- Lower half of a pool robot's watertight box, at 3 m depth (29 kPa).
- Datum: floor under the front axle, centre plane; mm.
- Two gearmotors lie across: axes 30.4 behind, 102.5 up; gearheads 36 in diameter with faces at ±119, spigots 22 x 2.5, two torque slots; motors behind them 42 in diameter, in to ±52; 2 N m peak.
- Their 8 mm shafts leave through 24 x 7 seals. Outside, each side frame has a 23.8 spigot to line up with the shaft.
- Battery: 113 x 68 x 38, 620 g.
- Two motor clamps hold gearheads and battery down: feet 92 up, 2.9 screws at ±82, 70 behind, and at ±73, 98 behind.
- Lid: joint 126 up, ±136.5 wide, from 13 ahead to 140 behind; sixteen M4 screws; gasket 2.9 wide, 3.2 high.
- Chassis posts: 64 up, at ±82, 50 and 113 behind.
- Room: side frames at ±137, chassis columns in to ±126 (31 to 49 behind, up to 80), chassis floor 20.5 up, basket from 143 behind; in front a brush hood of radius 58 about a line 32.4 ahead, 45 up.
- Battery heat, chlorinated water.
- 30,000 a year.

The room under the joint is stepped, so the tub is too: a trough over the brush hood for the motors, a well down to 21 mm for the battery, and shelves that stand on the chassis posts.

PC-ABS is tough and bears the pack's warmth. Walls are 4 mm. The rear one spans 101 mm from floor to joint, and 0.5 x 0.029 x (101/4)² = 9 MPa is safe.

The gasket's groove is 2.5 mm deep, which squeezes it by 22%. Sixteen holes of 5.6 mm take brass inserts, so the box can be opened again without wearing plastic threads. The usual hot-set M4 insert wants that size; a 5 mm hole would be 0.6 mm too tight. The holes are 9 mm deep, which leaves 1 mm under an 8 mm insert for melted plastic, and bosses of 10 mm keep 2 mm of wall round them.

Each end wall has one stepped bore for gearhead spigot, seal and side frame spigot. One mould slide forms it, and that keeps all three in line without adjustment. No screw pierces the wall: cradles carry each gearhead, and a rib in its slot takes the torque.

It is injection moulded with the sprue in the battery well.

CAD program (CadQuery, mm):

```python
"""Box tub."""

import math
import cadquery as cq

DRAFT = 1
RIB_DRAFT = 0.6
PILOT = {2.2: 1.7, 2.9: 2.3, 3.9: 3.1}  # cored holes for ISO 7049 thread-forming screws
WHEELBASE = 257
FRONT_R, REAR_R = 67.5, 47.5
BAND = 3
CLEAT = 4.5
FRONT_Z, REAR_Z = FRONT_R + BAND + CLEAT, REAR_R + BAND + CLEAT
LEAN = math.atan2(FRONT_Z - REAR_Z, WHEELBASE)
MODULE = 2
PINION_TEETH, RING_TEETH = 13, 54
GEAR_CENTRES = MODULE * (RING_TEETH - PINION_TEETH) / 2
MESH_ANGLE = 7 * 360 / RING_TEETH
MOTOR_Y = GEAR_CENTRES * math.cos(math.radians(MESH_ANGLE) - LEAN)
MOTOR_Z = FRONT_Z + GEAR_CENTRES * math.sin(math.radians(MESH_ANGLE) - LEAN)
SEAL_D = 24
GEARHEAD_D = 36
GEARHEAD_X = 119
SPIGOT_D = 22
BOX_FEET, BOX_FOOT_Z = [(s * 82, y) for s in (-1, 1) for y in (50, 113)], 64
BOX_X, BOX_FRONT, BOX_REAR, BOX_FLOOR, BOX_WALL, SHELF_Z, JOINT_Z = 124, 4, 127, 21, 4, 76, 126
BOX_FLANGE, FLANGE_T = (136.5, -13, 140), 4
BOX_SCREWS = [(x, y) for x in (-114, -66, 0, 66, 114) for y in (-5, 133.7)] + [(s * 130.5, y) for s in (-1, 1) for y in (4, 62, 120)]
GROOVE_H = 2.5
INSERT_HOLE, INSERT_DEPTH = 5.6, 9  # for hot-set M4 inserts 8 long, with room for melted plastic under them
CLAMP_SCREWS = [(82, 70), (73, 98)]
CLAMP_Z = 92
SADDLE_X = 87
BATTERY_Y = 81
CELL_D = 18.8
BATTERY_L = 68
BATTERY_Z = BOX_FLOOR + BOX_WALL


def taper(height, draft=DRAFT):
    return abs(height) * math.tan(math.radians(draft))


def outline(corners, inset=0):
    """A sketch through corners (u, v) or (u, v, fillet radius), offset inward by inset."""
    points = [c[:2] for c in corners]
    sketch = cq.Sketch().polygon(points + points[:1])
    for u, v, *radius in corners:
        if radius:
            sketch = sketch.vertices(cq.selectors.NearestToPointSelector((u, v, 0))).fillet(radius[0]).reset()
    if inset:
        sketch = sketch.wires().offset(-inset, mode="i").reset()
    return sketch


def plate(half, front, rear, radius, depth, draft):
    """A rounded plate from the joint down, narrowing by the draft; a negative draft widens it."""
    plan = cq.Sketch().rect(2 * half, rear - front).vertices().fillet(radius).reset()
    return cq.Workplane("XY", origin=(0, (front + rear) / 2, JOINT_Z)).placeSketch(plan).extrude(-depth, taper=draft)


def boss(points, d, z0, z1):
    """Round bosses, d across at z0, narrowing toward z1."""
    return cq.Workplane("XY", origin=(0, 0, z0)).pushPoints(points).circle(d / 2).extrude(z1 - z0, taper=RIB_DRAFT)


def hole(points, d, z0, z1):
    return cq.Workplane("XY", origin=(0, 0, z0)).pushPoints(points).circle(d / 2).extrude(z1 - z0)


def rib(x0, x1, y0, y1, z0, z1):
    return (
        cq.Workplane("XY", origin=((x0 + x1) / 2, (y0 + y1) / 2, z0))
        .rect(x1 - x0, y1 - y0)
        .extrude(z1 - z0, taper=RIB_DRAFT)
    )


def web(corners, x, root, z0, z1):
    """A rib at x with a side profile, thinning from z0 to z1."""
    ys = [c[0] for c in corners]
    side = cq.Workplane("YZ", origin=(x - root, 0, 0)).polyline(corners).close().extrude(2 * root)
    return side.intersect(rib(x - root / 2, x + root / 2, min(ys) - 5, max(ys) + 5, z0, z1))


def tub_body(inset):
    """The tub: a trough for the gearmotors, a well for the battery, two shelves and a deep pocket at each end."""
    top, fall = JOINT_Z + 6, taper(JOINT_Z - BOX_FLOOR)
    side = [(BOX_FRONT, top), (BOX_FRONT + 0.8, SHELF_Z, 25), (34, SHELF_Z, 1), (35, BOX_FLOOR, 7), (BOX_REAR - fall, BOX_FLOOR, 6), (BOX_REAR, top)]
    half = [(BOX_X, top), (BOX_X - 1.5, 39, 6), (97, 39, 6), (96.3, SHELF_Z - 0.2, 1), (65, SHELF_Z - 0.2, 1), (64, BOX_FLOOR - 5)]
    front = [(-c[0], *c[1:]) for c in half] + half[::-1]
    return (
        cq.Workplane("YZ", origin=(-140, 0, 0))
        .placeSketch(outline(side, inset))
        .extrude(280)
        .intersect(cq.Workplane("XZ", origin=(0, 150, 0)).placeSketch(outline(front, inset)).extrude(160))
    )


def seal_seat():
    """Through the end wall, along x: the bore for the gearbox's spigot, then one for the shaft seal, a filling of grease and the side frame's spigot."""
    spigot, mouth = SPIGOT_D / 2 + 0.05, BOX_FLANGE[0]
    return (
        cq.Workplane("XY", origin=(0, MOTOR_Y, MOTOR_Z))
        .polyline([
            (GEARHEAD_X + 0.1, 0),
            (GEARHEAD_X + 0.1, spigot),
            (BOX_X, spigot),
            (BOX_X, SEAL_D / 2),
            (mouth - 1, SEAL_D / 2),
            (mouth, SEAL_D / 2 + 0.4),
            (mouth, 0),
        ])
        .close()
        .revolve(360, (0, 0, 0), (1, 0, 0))
    )


under, shelf = JOINT_Z - FLANGE_T, SHELF_Z + BOX_WALL

# outside: the tub, its flange, gussets and bosses
outer = (
    cq.Workplane("YZ", origin=(BOX_X - 2, MOTOR_Y, MOTOR_Z))
    .circle((SEAL_D + 6.4) / 2)
    .extrude(BOX_FLANGE[0] - BOX_X + 2, taper=DRAFT)
)
for wall, s in ((BOX_FRONT, 1), (BOX_REAR, -1)):
    gusset = [(wall + s * 1.5, under + 1), (wall - s * 10, under + 1), (wall - s * 10, under - 1), (wall + s * 1.5, under - 16)]
    for x in (16, 44, 88):
        outer = outer.union(web(gusset, x, 2.2, under + 1, under - 17))

body = (
    tub_body(0)
    .intersect(cq.Workplane("XY").box(300, 300, JOINT_Z, centered=(True, True, False)))
    .union(plate(*BOX_FLANGE, 10, FLANGE_T, 2))
    .union(outer)
    .union(outer.mirror("YZ"))
    .union(boss(BOX_SCREWS, 10, under + 1, under - 7))
    .union(boss(BOX_FEET, 8.8, SHELF_Z, BOX_FOOT_Z))
    .cut(tub_body(BOX_WALL))
)

# inside: cradles for the gearmotors, clamp bosses and stops for the battery
gearhead = cq.Workplane("YZ", origin=(60, MOTOR_Y, MOTOR_Z)).circle(GEARHEAD_D / 2).extrude(GEARHEAD_X - 60)
cradle = [(7, SHELF_Z + 14), (20, shelf - 1), (49, shelf - 1), (48.6, MOTOR_Z - 4), (7, MOTOR_Z - 4)]
inner = rib(GEARHEAD_X - 2.6, BOX_X - 2, MOTOR_Y - 1.6, MOTOR_Y + 1.6, shelf - 1, MOTOR_Z - 12.5)  # takes the gearhead's torque
for x in (SADDLE_X, SADDLE_X + 6):
    inner = inner.union(web(cradle, x, 2.4, shelf - 2, MOTOR_Z).cut(gearhead))
inner = inner.union(boss(CLAMP_SCREWS, 7, shelf - 1, CLAMP_Z))
for y0, y1 in ((37.5, BATTERY_Y - BATTERY_L / 2 - 0.3), (BATTERY_Y + BATTERY_L / 2 + 0.3, BOX_REAR - 3)):
    inner = inner.union(rib(30 - 1.1, 30 + 1.1, y0, y1, BATTERY_Z - 1, 50))
for y in (62, 100):
    inner = inner.union(rib(3 * CELL_D + 0.3, 61.5, y - 1.1, y + 1.1, BATTERY_Z - 1, 50))
body = body.union(inner).union(inner.mirror("YZ"))

# gasket groove, 4 wide at the joint
groove = plate(BOX_X + 1.7, BOX_FRONT - 1.7, BOX_REAR + 1.7, 7.5, GROOVE_H, 2).cut(
    plate(BOX_X - 2.3, BOX_FRONT + 2.3, BOX_REAR - 2.3, 3.5, GROOVE_H, -2)
)
seat = seal_seat()
clamp_holes = hole(CLAMP_SCREWS, PILOT[2.9], CLAMP_Z, shelf - 0.5)
result = (
    body.cut(groove)
    .cut(seat)
    .cut(seat.mirror("YZ"))
    .cut(hole(BOX_SCREWS, INSERT_HOLE, JOINT_Z, JOINT_Z - INSERT_DEPTH))
    .cut(hole(BOX_FEET, PILOT[3.9], BOX_FOOT_Z, SHELF_Z))
    .cut(clamp_holes)
    .cut(clamp_holes.mirror("YZ"))
)
```
